Moving part of an air lock: it is driven up to lock and down to release, and holds a tool at both its ends. Datum: its lower end, z = 0, in the locked position.

- Cylinder bore 22 mm, head at z = 23.3; air at 0.68 MPa on either side. The piston seal is one O-ring of 1.5 mm cord.
- Upper guide: 9 mm bore, z = 26.3 to 30.8. Lower guide: 7 mm bore, z = 3.5 to 9.7. The lower guide's top is the stop after 5.5 mm of travel.
- Upper end seats in a taper of 10° a side, 8.97 mm across at z = 33.3 and narrowing upward. Its tip may reach z = 38.
- Lower end carries a cone: 7 mm socket, then a 6.8 mm pocket with flats 5.05 mm apart and corners of 1 mm radius, 1 mm deep, and an M3 countersunk screw reaching z = 5.9. The cone mustn't turn on it.
- Side loads: 303 N at the cone, 253 N at the taper.
- 500 a year, greased for life.

Both guides and the taper must share one axis, so rod and piston are a single piece of 303 stainless. It is turned, tapped and milled; then both journals and the taper are ground in line. With the larger piston between them, that takes a centre in each end: the upper end has a 60° centre 3 mm across, with a 1.25 mm pilot hole that clears the grinder's point, and the M3 hole a 60° countersink 4 mm across. The countersink is 0.9 mm deep and leaves the screw 5 mm of thread.

- Journals are 8.97 and 6.97 mm, 0.03 mm under their bores.
- The piston is 21.8 mm, with a 2 mm groove 1.3 mm below the cylinder wall, which squeezes the O-ring by 13 %.
- A 13 mm hub below the piston lands on the lower guide. With the 0.8 mm collar above, it keeps the piston's faces open to the air.
- Locked, the collar stays 0.7 mm short of the head, so the tapers seat first.
- The lower end is a 6.5 mm tenon with flats 5 mm apart. At 1.2 mm long it bears on the 1 mm pocket's floor and keys the cone. Its four long edges are broken by 0.2 mm: sharp, they would have no play in the pocket's rounded corners; broken, they have the same 0.025 mm as the flats.
- The M3 hole is 7.5 mm deep. The tail around it sees 303 N × 6.5 mm / 32 mm³ = 62 MPa.

The part in CadQuery (millimetres):

```python
"""Rod. z = 0 is the tenon's end, in the cone. The hub lands on the lower guide when the lock is released; the upper end is the lock pin."""

import math
import cadquery as cq

PLATE_T = 7
HEIGHT = 50
EDGE, LEAD = 0.3, 0.5  # broken edges and lead-ins
RUN = 0.03
M3 = 3
BURR = 0.2  # chamfer of the tenon's end and of its four long edges
TAPER, TAPER_L = 10, 1.5
FLARE = 2 * TAPER_L * math.tan(math.radians(TAPER))
ROD_D, TIP_SUNK = 9, 1.5
PIN_D = ROD_D - RUN
TIP_D = PIN_D - FLARE
DISC_SUNK = 1.5
Z_DISC_TOP = HEIGHT - DISC_SUNK
Z_TIP = Z_DISC_TOP - TIP_SUNK
Z_PIN = Z_TIP - LEAD - TAPER_L  # where the pin's taper begins
SEAT_T = 2.5
SEAT_BOSS = 3
SETTING_T = 1.5
RECESS_DEPTH = 1
THROAT_L = 0.5
Z_SETTING = PLATE_T - RECESS_DEPTH
Z_SEAT = Z_SETTING + SETTING_T
Z_FOOT = Z_SEAT + SEAT_T
Z_BOSS = Z_FOOT + SEAT_BOSS
Z_THROAT = Z_BOSS - THROAT_L
Z_FUNNEL = Z_THROAT - TAPER_L
BORE, STROKE = 22, 5.5
Z_HEAD, OVERTRAVEL = 35, 0.7
CAP_T = 5
Z_CLIP = 15.2
CLIP_T = 1.2
Z_CAP = Z_CLIP + CLIP_T
TAIL_D, TAIL_HOLE = 7, 7.5
CENTRE_ANGLE = 60  # journals and taper are ground between centres
CENTRE_D, CENTRE_PILOT, CENTRE_DEPTH = 3, 1.25, 3  # in the upper end
CENTRE_SINK = 4  # countersink of the M3 hole, the lower centre
HUB_D, COLLAR_T = 13, 0.8  # a hub below the piston and a collar above it let the air reach its faces
PISTON_D, PISTON_LAND = BORE - 0.2, 1.2
GLAND = 1.3
GROOVE_W = 2
CONE_RIM, CONE_NOSE = 1.5, 2
CONE_SOCKET = 1.8  # centres the cone on the tail
TENON_D, TENON_FLATS, TENON_L = 6.5, 5, 1.2  # keys the rod to the cone
POCKET_L = 1
CONE_L = CONE_RIM + TAPER_L + CONE_NOSE
Z_CONE = Z_FUNNEL - CONE_RIM
Z_TAIL = Z_CONE + CONE_L - CONE_SOCKET - POCKET_L
Z_TENON = Z_TAIL + TENON_L
Z_HUB = Z_CAP + CAP_T + STROKE
Z_COLLAR = Z_HEAD - OVERTRAVEL
Z_CROWN = Z_COLLAR - COLLAR_T
Z_RING = Z_CROWN - PISTON_LAND - GROOVE_W
Z_PISTON = Z_RING - PISTON_LAND


def half_section(corners, base=0):
    """Half section of a turned piece from (diameter, z) or (diameter, z, chamfer) corners; the height base becomes z = 0."""
    points = [cq.Vector(c[0] / 2, c[1] - base) for c in corners]
    outline = []
    for i, (corner, point) in enumerate(zip(corners, points)):
        if len(corner) == 3:
            neighbours = points[i - 1], points[(i + 1) % len(points)]
            outline += [point + (n - point).normalized() * corner[2] for n in neighbours]
        else:
            outline.append(point)
    return cq.Workplane("XZ").polyline([(p.x, p.y) for p in outline]).close()


tail, root = TAIL_D - RUN, BORE - 2 * GLAND
widening = 2 * math.tan(math.radians(CENTRE_ANGLE / 2))  # of a centre's diameter, for each mm of depth
# One side of the tenon: its flat, and the slopes that break the long edges
flat = math.sqrt(TENON_D**2 - TENON_FLATS**2) / 2 - BURR
slope_end = TENON_FLATS / 2 - (TAIL_D / 2 - flat) * math.tan(math.acos(TENON_FLATS / TENON_D) / 2)
tenon_side = [(TAIL_D / 2, slope_end), (flat, TENON_FLATS / 2), (-flat, TENON_FLATS / 2), (-TAIL_D / 2, slope_end)]
section = half_section([
    (CENTRE_SINK, Z_TAIL), (TENON_D, Z_TAIL, BURR), (TENON_D, Z_TENON), (tail, Z_TENON + (tail - TENON_D) / 2), (tail, Z_HUB), (HUB_D, Z_HUB, EDGE),
    (HUB_D, Z_PISTON), (PISTON_D, Z_PISTON, EDGE), (PISTON_D, Z_RING), (root, Z_RING), (root, Z_RING + GROOVE_W), (PISTON_D, Z_RING + GROOVE_W),
    (PISTON_D, Z_CROWN, EDGE), (HUB_D, Z_CROWN), (HUB_D, Z_COLLAR, EDGE), (PIN_D, Z_COLLAR), (PIN_D, Z_PIN), (TIP_D, Z_TIP - LEAD),
    (TIP_D - 2 * LEAD, Z_TIP), (CENTRE_D, Z_TIP), (CENTRE_PILOT, Z_TIP - (CENTRE_D - CENTRE_PILOT) / widening),
    (CENTRE_PILOT, Z_TIP - CENTRE_DEPTH), (0, Z_TIP - CENTRE_DEPTH), (0, Z_TAIL + TAIL_HOLE), (M3, Z_TAIL + TAIL_HOLE),
    (M3, Z_TAIL + (CENTRE_SINK - M3) / widening)], Z_TAIL)
waste = (
    cq.Workplane("XY")
    .polyline([*tenon_side, (-TAIL_D / 2, TAIL_D / 2), (TAIL_D / 2, TAIL_D / 2)])
    .close()
    .extrude(TENON_L)
)
rod = section.revolve(360, (0, 0, 0), (0, 1, 0)).cut(waste).cut(waste.mirror("XZ"))

result = rod
```
